A cover is wanted for the right front lens of a pair of binoculars. It is pulled off by hand and must stay attached. Datum: hinge axis, z = 0 at the body's mid-length, z toward the eyes, y up; mm.

- Barrel axis at (63.5, −26.2); outside 60 mm at the mouth.
- The mouth crosses that axis at z = −97.5. It is slanted 6°, longest toward 70° up from the x axis.
- The barrel's decorative grooves begin about 10 mm behind the mouth and should stay uncovered.
- Anchor: a 10.4 mm round neck on the hinge axis, with a 1.5 mm space between z = −33.4 and −34.9 under a 22 mm screwed cap.
- The hinge folds 26° each way with the cover on.
- Covers on, the binoculars go into a 210 mm wide case; the left side is symmetrical.
- 100,000 a year, at toy-like cost.

One soft moulding can be both lid and leash, so I use TPE and need no second piece. The bore is 58.7 mm, 1.3 mm under the barrel. That stretches it by 2.2 %, enough to grip and still pull off by hand. The mouth flares to 61 mm so that the barrel finds its way in.

The rim and floor follow the barrel's 6° slant, and the cup covers 8.8 mm of the barrel, short of the grooves. The floor is 2.2 mm thick. At 63.5 mm outside, two of them make the binoculars about 190 mm wide.

The tether is a strip 9 mm wide and 1.5 mm thick, thin enough to bend as the cup is pulled off and left to hang. Folding the hinge does not strain it, as its eye lies on the hinge axis and the barrel keeps its distance from there. It climbs from the cup's side to an eye with a 10.6 mm hole, which drops over the neck and fills the space under the screwed cap. The strip runs straight between its bends so that it draws from the mould.

CAD program (FreeCAD, mm):

```python
"""Right objective cap."""

import FreeCAD as App
import Part
from FreeCAD import Vector
from math import atan2, cos, hypot, pi, radians, sin, tan


def polar(r, angle):
    return Vector(r * cos(radians(angle)), r * sin(radians(angle)), 0)


EYE = Vector(33.3, -20, 0)  # eyepiece axis, from the hinge
PRISM_ANGLE = 38
FRONT_PRISM, REAR_PRISM = 20, 23.5  # width of each prism, and the step that it gives the beam
MIDDLE = EYE + polar(FRONT_PRISM, PRISM_ANGLE)
OBJECTIVE = MIDDLE + polar(REAR_PRISM, PRISM_ANGLE - 90)
ARM_OUT = 26.2
MOUTH_D = 60
MOUTH = -97.5
SLANT, SLANT_TOWARD = 6, 70  # the mouth is cut on a slant, longest toward the top
CAP_D, CAP_TAPER, CAP_GRIP, CAP_FLARE, CAP_RIM, CAP_END = 63.5, 2, 1.3, 61, -88.7, -99.7
TETHER_W, TETHER_T, TETHER_EYE, TETHER_TWIST, TETHER_OUT, TETHER_DROP, TETHER_BENDS = 9, 1.5, 15.5, -18, 19, 15, (17, 10)
TETHER_SLOT, SLOT_W, SLOT_AT = 8, 1.5, (12.7, -0.6)
SPIGOT_HOLE = 10.6
WASHER_T = 0.6
WAVE_T = 0.6
WAVE_GAP = 1
BUSH_HEAD = ARM_OUT + WASHER_T + WAVE_GAP + WAVE_T
HEAD_TOP = BUSH_HEAD + 2.3
COLLAR_FLOOR = 1.2
FRONT_COLLAR = HEAD_TOP + COLLAR_FLOOR


def turned(*outline):
    """A solid of revolution about Z from (diameter, z) corners."""
    points = [Vector(d / 2, 0, z) for d, z in outline]
    face = Part.Face(Part.makePolygon(points + points[:1]))
    return face.revolve(Vector(0, 0, 0), Vector(0, 0, 1), 360)


def slanted(z):
    """A plane through the barrel's axis at z, parallel to its mouth."""
    normal = polar(tan(radians(SLANT)), SLANT_TOWARD) + Vector(0, 0, 1)
    return App.Placement(OBJECTIVE + Vector(0, 0, z), App.Rotation(Vector(0, 0, 1), normal))


def bend(first, corner, last, r):
    """An arc of radius r that rounds the corner between two lines."""
    inward = (first + last - corner * 2).normalize()
    middle = corner + inward * (hypot(r, (first - corner).Length) - r)
    return Part.Arc(first, middle, last).toShape()


def tether_line(start, eye):
    """The middle of the tether, from the cap to the hinge."""
    low, high = TETHER_OUT + 0.8, TETHER_OUT - 0.8
    lean = atan2(low - high, eye - start)
    r1, r2 = TETHER_BENDS
    t1, t2 = [r * tan((pi / 2 - lean) / 2) for r in (r1, r2)]  # from each corner to the ends of its bend
    # straight between its bends, so that it draws from the mould
    p1 = Vector(OBJECTIVE.Length - CAP_D / 2 + 5, 0, start)
    p2 = Vector(low + t1, 0, start)
    p3 = Vector(low - t1 * sin(lean), 0, start + t1 * cos(lean))
    p4 = Vector(high + t2 * sin(lean), 0, eye - t2 * cos(lean))
    p5 = Vector(high - t2, 0, eye)
    p6 = Vector(0, 0, eye)
    return Part.Wire([
        Part.LineSegment(p1, p2).toShape(),
        bend(p2, Vector(low, 0, start), p3, r1),
        Part.LineSegment(p3, p4).toShape(),
        bend(p4, Vector(high, 0, eye), p5, r2),
        Part.LineSegment(p5, p6).toShape(),
    ])


def cap_form(d, rim, end, taper=0.0):
    """A cone on the objective's axis, between two slanted faces."""
    cone = turned((0, rim + 4), (d, rim + 4), (d - taper, end - 4), (0, end - 4))
    cone.translate(OBJECTIVE)
    slab = Part.makeCylinder(1.5 * d, (rim - end) * cos(radians(SLANT)))
    slab.Placement = slanted(end)
    return cone.common(slab)


start = CAP_RIM + 0.6
eye = -FRONT_COLLAR - TETHER_T * 1.5  # the left eye lies on the collar, and the right eye on the left one

# it climbs from the cap's side to the hinge
climb = [(start - 2, -TETHER_DROP), (start + 1, -TETHER_DROP), (eye - 1, 0), (eye + 2, 0)]
points = [Vector(-50, y - TETHER_W / 2, z) for z, y in climb]
points += [Vector(-50, y + TETHER_W / 2, z) for z, y in climb[::-1]]
band = Part.Face(Part.makePolygon(points + points[:1])).extrude(Vector(100, 0, 0))

r = SLOT_W / 2
a = TETHER_SLOT / 2 - r
slot_outline = Part.Wire([
    Part.LineSegment(Vector(-a, -r, 0), Vector(a, -r, 0)).toShape(),
    Part.Arc(Vector(a, -r, 0), Vector(a + r, 0, 0), Vector(a, r, 0)).toShape(),
    Part.LineSegment(Vector(a, r, 0), Vector(-a, r, 0)).toShape(),
    Part.Arc(Vector(-a, r, 0), Vector(-a - r, 0, 0), Vector(-a, -r, 0)).toShape(),
])
slot = Part.Face(slot_outline).extrude(Vector(0, 0, 2 * TETHER_BENDS[1]))
slot.translate(Vector(*SLOT_AT, eye - TETHER_BENDS[1]))

strip = Part.Face(tether_line(start, eye).makeOffset2D(TETHER_T / 2))
strip.translate(Vector(0, -30, 0))
tether = strip.extrude(Vector(0, 60, 0)).common(band).cut(slot)
tether.rotate(Vector(0, 0, 0), Vector(0, 0, 1), TETHER_TWIST)

hinge = Part.makeCylinder(TETHER_EYE / 2, TETHER_T, Vector(0, 0, eye - TETHER_T / 2))
spigot_hole = Part.makeCylinder(SPIGOT_HOLE / 2, 4, Vector(0, 0, eye - 2))
# the flared mouth leads the barrel in
flare = turned((0, 1), (CAP_FLARE + 1, 1), (CAP_FLARE - 4, -4), (0, -4))
flare.Placement = slanted(CAP_RIM)

cap = cap_form(CAP_D, CAP_RIM, CAP_END, CAP_TAPER)
end_edge = min(cap.Edges, key=lambda edge: edge.CenterOfMass.z)
cap = cap.makeFillet(2.8, [end_edge])

result = cap.fuse(tether).fuse(hinge)
result = result.cut(cap_form(MOUTH_D - CAP_GRIP, CAP_RIM + 3, MOUTH))
result = result.cut(spigot_hole).cut(flare).removeSplitter()
Part.show(result)
```
